We need the lower housing of a Doppler log that works at 200 m (2 MPa). It should weigh little in water, because each gram costs buoyancy foam. The vehicle also stands on it, with 80 N.

Zero is the lowest plane, z up.
- Four transducers, 20.9 mm across and 5.5 mm thick, at 45, 135, 225 and 315°. Their faces are centred near radius 36 mm and z 5.6 mm and look down and outward, 25.7° from vertical. Each has a pair of 1.2 mm wires to the inside.
- Electronics: 28 × 28 × 9 mm, base at z 7, on the axis.
- Metal lid: 90 mm across, seated at z 29. Its 75.9 mm spigot reaches 6.5 mm down with a radial O-ring, root 73 mm, cord 2 mm. It has four 2.9 mm holes on a 41.5 mm radius at 0, 90, 180 and 270°.

600 a year, fresh and sea water.

Low weight in water points to plastic: polycarbonate is 1.2 g/cm³ against 2.7 for aluminium. The lid is metal and can take the heat, so the housing needn't.

Pressure sets the walls. The floor is 7 mm thick over a 41 mm circle and sees 13 to 22 MPa, depending on how firmly its edge is held. The side wall, from 38 to 45 mm radius, sees about 2·2·45²/(45² − 38²) = 14 MPa. Polycarbonate yields near 60.

The underside is a flat 44 mm face to stand on, then a cone that rises 13 mm to a 98 mm rim. The cone has the beams' angle, so each transducer sits square in a 21 mm seat, 4.5 mm deep, with about 6 mm of wall behind it. At the seat's inner edge only 3.7 mm are left to the electronics' pocket. Even if the floor's whole edge moment, 2·20.5²/8 = 105 N·mm per mm, crossed there, it would bend this wall with 6·105/3.7² = 46 MPa, still under yield, and the thicker wall between the seats takes most of it. A 4 mm hole leads the wires in and is potted.

Walls this thick would sink and void in a mould, so it is turned from rod, and the four seats are milled at an angle. The 76 mm bore has a lead-in for the O-ring.

The part in CadQuery (millimetres):

```python
"""Pod housing. Of plastic, so that it weighs little in water; 20 bar put 13 to 22 MPa into its floor."""

import cadquery as cq

PITCHES = {2: 0.4, 2.5: 0.45, 3: 0.5, 4: 0.7, 6: 1}
RING_BORE = 21
POD_D = 98
POD_BAND = 90
POD_FACE = 44
POD_RISE = 13
POD_TOP = 29
POD_BORE = 76
POD_BEAMS, POD_SCREWS, POD_PCR = (45, 135, 225, 315), (0, 90, 180, 270), 41.5
POD_FLOOR = 7


def tapped_hole(at, d, depth, tap):
    """A hole downwards from its mouth, threaded so deep as tap."""
    radius, core = d / 2, (d - PITCHES[d]) / 2
    section = [(0, 0.6), (radius, 0.6), (radius, -tap), (core, -tap), (core, -depth), (0, -depth - 0.6 * core)]
    return cq.Workplane("XZ", origin=at).polyline(section).close().revolve(360, (0, 0), (0, 1))


POD_HOUSING = [(0, 0), (POD_FACE / 2, 0), (POD_D / 2, POD_RISE), (POD_D / 2, POD_RISE + 4), (POD_D / 2 - 1, POD_RISE + 5), (POD_BAND / 2, POD_RISE + 5), (POD_BAND / 2, POD_TOP),
               (POD_BORE / 2 + 0.5, POD_TOP), (POD_BORE / 2, POD_TOP - 1.2), (POD_BORE / 2, 19.5), (20.5, POD_FLOOR + 4), (20.5, POD_FLOOR), (0, POD_FLOOR)]
POD_SEAT, POD_WIRE_WAY = 4.5, 14

housing = cq.Workplane("XZ").polyline(POD_HOUSING).close().revolve(360, (0, 0), (0, 1))

seat_plane = cq.Plane(
    origin=((POD_D + POD_FACE) / 4, 0, POD_RISE / 2),
    xDir=(0, 1, 0),
    normal=(-POD_RISE, 0, (POD_D - POD_FACE) / 2),
)
ring_bore = cq.Workplane(seat_plane).workplane(offset=-3).circle(RING_BORE / 2).extrude(POD_SEAT + 3)
wire_way = cq.Workplane(seat_plane).workplane(offset=-3).circle(4 / 2).extrude(POD_WIRE_WAY + 3)
seat = ring_bore.union(wire_way)
for angle in POD_BEAMS:
    housing = housing.cut(seat.rotate((0, 0, 0), (0, 0, 1), angle))

screw_hole = tapped_hole((POD_PCR, 0, POD_TOP), 2.5, 9, tap=7)
for angle in POD_SCREWS:
    housing = housing.cut(screw_hole.rotate((0, 0, 0), (0, 0, 1), angle))

result = housing
```
